A cap closes a miniature solenoid valve and holds its nozzle. Datum in mm: solenoid axis, and the flat face under a rubber gasket, z 0.
- Below, it stands on the coil block at z -11. A spigot of 8.3 rises to z -8 and carries an O-ring, 8 x 1.5, to be sealed against 8 bar.
- The armature's rubber face rests at z -3.0; its flange is 8.2 across and drops 0.3. The nozzle must press 0.06 into the rubber.
- The gasket's air ducts arrive at x/y 0/0 (supply) and -1.5/2.9 (outlet).
- A hand pin comes through at 2.3/2.5 and pushes the flange down. Its 1.9 mm stem reaches z -1.8 when pressed; below that there is only its rubber tip, 1.4 across.
- The cover above, its underside at z 0.3, has a locating hole, 2.2 wide and 1.9 deep, at 8.2/0.5.
- Walls beside it: x -6.5 and 11.5, y -6.5 and 7.5.
- Needed: 160,000 a year.

Nozzle, air chamber, seal bore and locating peg must all agree in position, so one moulding in glass-filled PBT makes them together.

The nozzle is a cone that hangs from the 2 mm top wall to z -3.06, which gives the bite. Its rim is 1 mm across and its bore 0.7 mm. Above the cone the hole widens to 1.2 mm, so the mould's fine pin is only about 1 mm long.

The chamber is 8.7 mm wide at its mouth. Draft narrows it to about 8.55 mm at the flange, which still has 0.17 mm all round. At its mouth a counterbore of 10.5 mm takes the O-ring: (10.5 - 8.3)/2 = 1.1 mm of room for a 1.5 mm cord is a squeeze of 27%. The ring on its spigot is 8.3 + 2 x 1.5 = 11.3 mm across, so the 30° lead-in opens to 11.4 mm (0.45 mm wide, 0.78 mm high); the edge of one that opened to 11.0 mm would scrape the ring by 0.15 mm a side. This leaves 0.6 mm of wall at the rim, and above the lead-in 1.62 mm of straight bore. The air presses the ring down onto the coil block, so its lower half lies in the lead-in; its middle, 0.75 mm up, is level with the lead-in's upper end and still has a squeeze of about 25%.

The thick end on the +x side is hollowed from below, which evens out the walls. The hand pin passes a 2.2 mm hole, and a 2 mm peg, 1.8 mm high, lines the cap up with the cover.

CAD program (FreeCAD, mm):

```python
"""Pilot seat: the cap, built on the solenoid axis with its flat face at z 0.
Places among the constants are in the whole valve's coordinates, where that axis is at PILOT and that face at BODY_TOP."""

from math import radians, tan

import FreeCAD as App
import Part
from FreeCAD import Vector

LEAD_IN, LEAD_ANGLE = 0.45, 30  # at the seal bore's mouth, which must pass over the O-ring on its spigot
LEAD_L = LEAD_IN / tan(radians(LEAD_ANGLE))
BODY_H = 58.6
BODY_TOP = 77
NOTCH, LEDGE = 41, 41  # x and z of the corner that takes the pilot valve
COVER_W = 13.8
PEG, PEG_D, PEG_H = (55.7, 0), 2, 1.8  # lines the pilot valve up with the cover
OUTLET = (46, 2.4)
AIR_HOLE = 1.2
PIN = (49.8, 2)
PIN_HOLE = 2.2
PILOT = (47.5, -0.5)
YOKE_T = 1.5
COIL_Z = 4
COIL_L = 16
YOKE_L = COIL_Z + COIL_L + 1 + YOKE_T
CHAMBER_D = 8.6
SKIN = 1
BOBBIN_GLAND = (10.5, 2.4)
CORE_L = 12.7
ARMATURE_L = 18.5
LIFT = 0.3
PILOT_Z = LEDGE + 0.5 + SKIN
ARMATURE_Z = PILOT_Z + CORE_L + LIFT
ORIFICE, SEAT_D, SEAT_BITE, SEAT_WALL = 0.7, 1, 0.06, 2  # the nozzle's rim presses into the armature's rubber by the bite
PILOT_BLOCK = (NOTCH + 0.15 - PILOT[0], BODY_H - PILOT[0], -COVER_W / 2 - PILOT[1], COVER_W / 2 - PILOT[1])
SEAT_L = BODY_TOP - PILOT_Z - YOKE_L - SKIN


def rectangle(span, radius, z):
    """Wire of a rectangle with rounded corners."""
    x0, x1, y0, y1 = span
    up = Vector(0, 0, 1)
    return Part.Wire([
        Part.makeLine(Vector(x0 + radius, y0, z), Vector(x1 - radius, y0, z)),
        Part.makeCircle(radius, Vector(x1 - radius, y0 + radius, z), up, 270, 360),
        Part.makeLine(Vector(x1, y0 + radius, z), Vector(x1, y1 - radius, z)),
        Part.makeCircle(radius, Vector(x1 - radius, y1 - radius, z), up, 0, 90),
        Part.makeLine(Vector(x1 - radius, y1, z), Vector(x0 + radius, y1, z)),
        Part.makeCircle(radius, Vector(x0 + radius, y1 - radius, z), up, 90, 180),
        Part.makeLine(Vector(x0, y1 - radius, z), Vector(x0, y0 + radius, z)),
        Part.makeCircle(radius, Vector(x0 + radius, y0 + radius, z), up, 180, 270),
    ])


def grown(span, by):
    return span[0] - by, span[1] + by, span[2] - by, span[3] + by


def drafted_block(span, radius, start, end, angle):
    """Rounded block between two levels that narrows toward the second by the draft angle."""
    inset = (end - start) * tan(radians(angle))
    return Part.makeLoft([rectangle(span, radius, start), rectangle(grown(span, -inset), radius - inset, end)], True, True)


def drafted_pin(x, y, d, start, end, angle):
    """Round pin between two levels that narrows toward the second by the draft angle."""
    inset = (end - start) * tan(radians(angle))
    return Part.makeCone(d / 2, d / 2 - inset, end - start, Vector(x, y, start))


def hole(x, y, d, depth):
    """Cutter for a hole down from the top face."""
    return Part.makeCylinder(d / 2, depth, Vector(x, y, -depth))


tip = ARMATURE_Z + ARMATURE_L - SEAT_BITE - BODY_TOP
bottom = Vector(0, 0, -SEAT_L)

seat = drafted_block(grown(PILOT_BLOCK, -0.05), 1.2, -SEAT_L, 0, 0.5)
seat = seat.cut(drafted_pin(0, 0, CHAMBER_D + 0.1, -SEAT_L, -SEAT_WALL, 0.5))
seat = seat.cut(Part.makeCylinder(BOBBIN_GLAND[0] / 2, BOBBIN_GLAND[1], bottom))
seat = seat.cut(Part.makeCone(BOBBIN_GLAND[0] / 2 + LEAD_IN, BOBBIN_GLAND[0] / 2, LEAD_L, bottom))
pocket = (BOBBIN_GLAND[0] / 2 + 1.4, *grown(PILOT_BLOCK, -1.7)[1:])
seat = seat.cut(drafted_block(pocket, 0.8, -SEAT_L, -SEAT_WALL, 1))
seat = seat.fuse(Part.makeCone(SEAT_D / 2, 1.5, -SEAT_WALL - tip, Vector(0, 0, tip))).removeSplitter()
seat = seat.cut(hole(0, 0, ORIFICE, -tip))
seat = seat.cut(hole(0, 0, AIR_HOLE, SEAT_WALL))
seat = seat.cut(hole(OUTLET[0] - PILOT[0], OUTLET[1] - PILOT[1], AIR_HOLE, SEAT_WALL))
seat = seat.cut(hole(PIN[0] - PILOT[0], PIN[1] - PILOT[1], PIN_HOLE, SEAT_WALL))
seat = seat.fuse(drafted_pin(PEG[0] - PILOT[0], PEG[1] - PILOT[1], PEG_D, 0, PEG_H, 1)).removeSplitter()

result = seat
Part.show(result)
```
